The grip of a pair of garden scissors has a shallow recess for a name label, which is stuck in by hand.

- The recess is flat, 16.1 mm long and 6.0 mm wide with full round ends, and 0.3 mm deep. Its centre is the datum, with the length along y.
- The label must drop in with a placing error of 0.25 mm in any direction and not ride up on the rim.
- Its face must lie between flush and 0.3 mm proud of the grip.
- It sees dew, plant sap, rinsing and wiping, and rubs against the hand.
- It carries no load.
- 60,000 are needed a year.

Black PVC film with adhesive stands up to water and wiping, and a steel-rule die cuts it in one stroke. The outline is 15.5 × 5.4 mm, which leaves 0.3 mm all round in the recess, a little more than the placing error. The ends are full half circles like those of the recess, so there is no corner for a finger to lift. At 0.5 mm thick the film stands 0.2 mm above the grip, within the 0.3 mm allowed. It is flat and of one thickness, as cut film has to be.

The part in CadQuery (millimetres):

```python
"""Label."""

import cadquery as cq

LABEL_L = 15.5
LABEL_W = 5.4
LABEL_T = 0.5

result = cq.Workplane("XY").slot2D(LABEL_L, LABEL_W, 90).extrude(LABEL_T)
```
